This is the dark middle strip of the robot's nose, and the front sensors look out of it. Origin: floor below the middle of the wheel axle; y rearward, z up.

The skin continues the hood above and the lip below. It is 140 wide in front, 224 at the root, and foremost at y −236. The seams run at z 234 and 139 in front, and at z 290 and 227 beside the posts; in between, the upper one peaks at z 321 from y −100 to −88. Two posts with outer faces at x ±109 have M4 threads at y −58, z 240 and 275.

A laser scanner at (0, −168) needs a free view at z 212, 10° beyond straight sideways at both ends. Two rangers, barrels 20 × 20, look forward from (±46, −221, 183). Two drop sensors, barrels 14 × 22, sit at (±91, −153, 250) and look at the floor at (±250, −1000). Each barrel has a 1.5 mm flat, a 6 mm square plug behind it, and goes in from outside.

Light knocks only. 40 a year.

Four sensors at odd angles in a curved skin would be hard to build from sheet. Printed in PA12, the seats grow out of the 3 mm wall in one piece. It is painted black, so the scanner's opening hardly shows.

That opening is a slit 10 mm high that runs round the front and ends at y −148, 20 mm behind the scanner's middle. The wall there is about 100 mm out, so the view goes some 11° past sideways at each end. The strip below the slit then hangs on about 11 mm of wall at either end, seen from the side. That is the part's weakest place.

Each seat is 0.6 mm over its barrel for paint, print scatter and glue. A 2 mm floor sets the depth, a flat sets the roll, and a 10 mm hole in the floor passes the plug. Two 4.5 mm holes a side meet the posts.

CAD program (build123d, mm):

```python
"""Nose band."""

import functools
import math
from build123d import *

WALL = 3  # all covers
SEAT_PLAY = 0.6  # across each bonded seat in a print: 0.1 for the paint, 0.3 for the scatter, the rest for the glue
CLEAR = {3: 3.4, 4: 4.5, 5: 5.5, 6: 6.6, 8: 9}  # clearance holes
CHASSIS_T = 6.35
CHASSIS_Z = 146
CHASSIS_TOP = CHASSIS_Z + CHASSIS_T
BASE_TOP = 376
NOSE_FACE_X, NOSE_X = 70, 112  # half widths of the front and of the root
NOSE_ROOT_Y, NOSE_EDGE_R = -46, 6
NOSE_MIDDLE = [(-72, BASE_TOP), (-108, 412), (-179, 377), (-218, 308), (-236, 234), (-230, 186), (-209, 141), (-196, 120), (-172, 108)]
NOSE_CORNER = [(-72, BASE_TOP), (-106, 412), (-175, 376), (-213, 308), (-230, 234), (-223, 187), (-202, 144), (-189, 128), (-168, 119)]
NOSE_SIDE = [(-72, BASE_TOP), (-84, 385), (-93, 360), (-107, 300), (-118, 234), (-120, 190), (-113, 152), (-106, 138), (-94, 130)]
BAND_UPPER = [(-260, 234), (-229, 234), (-168, 266), (-100, 321), (-88, 321), (-80, 290), (0, 290)]
BAND_LOWER = [(-260, 139), (-200, 139), (-168, 168), (-119, 227), (0, 227)]
POD_OUT = 172
X, Y, Z = Vector(1, 0, 0), Vector(0, 1, 0), Vector(0, 0, 1)
SIDES = (-1, 1)
CUT, KEEP = Mode.SUBTRACT, Mode.INTERSECT
ON_FLOOR = (Align.CENTER, Align.CENTER, Align.MIN)


def shrunk(points, by):
    """The polygon with each side moved inward."""
    turn = math.copysign(1, sum(a[0] * b[1] - a[1] * b[0] for a, b in zip(points, points[1:] + points[:1])))
    out = []
    for a, b, c in zip(points[-1:] + points[:-1], points, points[1:] + points[:1]):
        m, n = (Vector(p[1] - q[1], q[0] - p[0]).normalized() * turn for p, q in ((a, b), (b, c)))
        out.append(tuple(Vector(b) + (m + n) * (by / (1 + m.dot(n))))[:2])
    return out


def both_sides(points):
    return [(side * p[0], *p[1:]) for side in SIDES for p in points]


def facing(point, way):
    """A place whose z axis points the given way."""
    return Location(Plane(point, z_dir=way))


def level(point, way):
    """The same, with x level and y upward."""
    return Location(Plane(point, Z.cross(Vector(way)), way))


def outline(plane, points, radius=0):
    """A polygon as a sketch, with rounded corners if a radius is given."""
    with BuildSketch(plane) as sketch:
        with BuildLine():
            Polyline(*points, close=True)
        make_face()
        if radius:
            fillet(sketch.vertices(), radius)
    return sketch.sketch


def prism(plane, points, start, end, mode=Mode.ADD, radius=0):
    extrude(outline(plane.offset(start), points, radius), amount=end - start, dir=plane.z_dir, mode=mode)


def block(x, y, z, mode=Mode.ADD):
    with Locations((min(x), min(y), min(z))):
        Box(abs(x[1] - x[0]), abs(y[1] - y[0]), abs(z[1] - z[0]), align=Align.MIN, mode=mode)


def bosses(points, way, diameter, length, mode=Mode.ADD):
    with Locations(*[facing(p, way) for p in points]):
        Cylinder(diameter / 2, length, align=ON_FLOOR, mode=mode)


def holes(points, way, diameter, depth):
    bosses(points, way, diameter, depth, CUT)


TRAY_Y = (-74, 202)
POST_Y = (-58, 276)
LIP_SCREW_Z, BAND_SCREW_Z, HOOD_SCREW_Z = (185, 212), (240, 275), (305, 335)
COVER_SCREW_Z = LIP_SCREW_Z + BAND_SCREW_Z + HOOD_SCREW_Z
SCANNER_PLANE = 60
SCANNER_SLIT = 10
SCANNER_SLIT_END = -148
RANGER_D = 20
RANGER_L = 20
DROP_D = 14
DROP_L = 22
BARREL_FLAT, FLAT_PLAY, SEAT_FLOOR, SEAT_WAY = 1.5, 0.15, 2, 10  # the flat's depth and play; the shoulder, and the plug's hole in it
FRONT_RANGERS = [level(p, -Y) for p in both_sides([(46, -221, 183)])]
DROP_SPOT_X, DROP_SPOT_Y = 250, (-1000, 560)
FRONT_DROPS, REAR_DROPS = ([level((s * x, y, z), Vector(s * (DROP_SPOT_X - x), spot - y, -z)) for s in SIDES]
                           for (x, y, z), spot in zip(((91, -153, 250), (103, 342, 283)), DROP_SPOT_Y))


def nose_section(x, points, wall):
    root = NOSE_ROOT_Y + 3 * wall
    p = shrunk([(root, BASE_TOP), *points, (root, points[-1][1])], wall)
    with BuildSketch(Plane.YZ.offset(x)) as sketch:
        with BuildLine():
            Polyline(p[9], p[10], *p[:4])
            ThreePointArc(*p[3:6])  # bonnet
            ThreePointArc(*p[5:8])  # bumper
            ThreePointArc(*p[7:10])  # lip
        make_face()
    return sketch.sketch


@functools.cache
def nose_body(wall=0):
    corner, side = NOSE_FACE_X - 0.7 * wall, NOSE_X - wall
    with BuildPart() as nose:
        loft([nose_section(-corner, NOSE_CORNER, wall), nose_section(0, NOSE_MIDDLE, wall), nose_section(corner, NOSE_CORNER, wall)])
        for s in SIDES:  # cheeks
            loft([nose_section(s * corner, NOSE_CORNER, wall), nose_section(s * side, NOSE_SIDE, wall)], ruled=True)
        if not wall:  # blends between the front and the cheeks
            creases = [e for e in nose.edges() if abs(abs(e.center().X) - corner) < 0.01 and e.bounding_box().size.X < 0.01]
            fillet([e for e in creases if e.center().Y < NOSE_CORNER[0][0] and e.center().Z > NOSE_CORNER[-1][1] + 1], NOSE_EDGE_R)
    return nose.part


def nose_shell():
    with BuildPart() as shell:
        add(nose_body())
        add(nose_body(WALL), mode=CUT)
        block((-NOSE_X - 1, NOSE_X + 1), (TRAY_Y[0] - 2, 0), (0, CHASSIS_TOP + 0.5), CUT)  # clears the tray
        holes([(-NOSE_X - 1, POST_Y[0], z) for z in COVER_SCREW_Z], X, CLEAR[4], 2 * NOSE_X + 2)
    return shell.part


def barrels(places, diameter, behind, ahead=0, mode=Mode.ADD):
    """Round each sensor's line of sight, from so far behind its face to so far ahead of it."""
    with Locations(*[place * Pos(0, 0, -behind) for place in places]):
        Cylinder(diameter / 2, behind + ahead, align=ON_FLOOR, mode=mode)


def flatted(diameter, flat, start, end):
    """A round bar along z with a flat, so far below its axis."""
    with BuildPart() as bar:
        bosses([(0, 0, start)], Z, diameter, end - start)
        block((-diameter, diameter), (-diameter, -flat), (start, end), CUT)
    return bar.part


def keyed_bores(places, diameter, behind, ahead):
    """For barrels of that diameter, with their flat."""
    bore = flatted(diameter + SEAT_PLAY, diameter / 2 - BARREL_FLAT + FLAT_PLAY, -behind, ahead)
    add([place * bore for place in places], mode=CUT)


def sensor_seats(places, diameter, length):
    """The sensor goes in from outside and stops on the floor, through which its plug passes."""
    keyed_bores(places, diameter, length, 40)
    barrels(places, SEAT_WAY, length + 14, mode=CUT)


low, high = (CHASSIS_TOP + SCANNER_PLANE + s * SCANNER_SLIT / 2 for s in SIDES)
with BuildPart() as seats:  # for the rangers and drop sensors
    barrels(FRONT_RANGERS, RANGER_D + 2 * WALL, RANGER_L + SEAT_FLOOR, 12)
    barrels(FRONT_DROPS, DROP_D + 2 * WALL, DROP_L + SEAT_FLOOR, 30)
    add(nose_body(WALL / 2), mode=KEEP)
with BuildPart() as band:
    add(nose_shell())
    prism(Plane.YZ, BAND_UPPER + BAND_LOWER[::-1], -POD_OUT, POD_OUT, KEEP)
    add(seats.part)
    sensor_seats(FRONT_RANGERS, RANGER_D, RANGER_L)
    sensor_seats(FRONT_DROPS, DROP_D, DROP_L)
    prism(Plane.YZ, [(-260, low), (SCANNER_SLIT_END, low), (SCANNER_SLIT_END, high), (-260, high)], -POD_OUT, POD_OUT, CUT, 4)  # the scanner looks out here

result = band.part
```
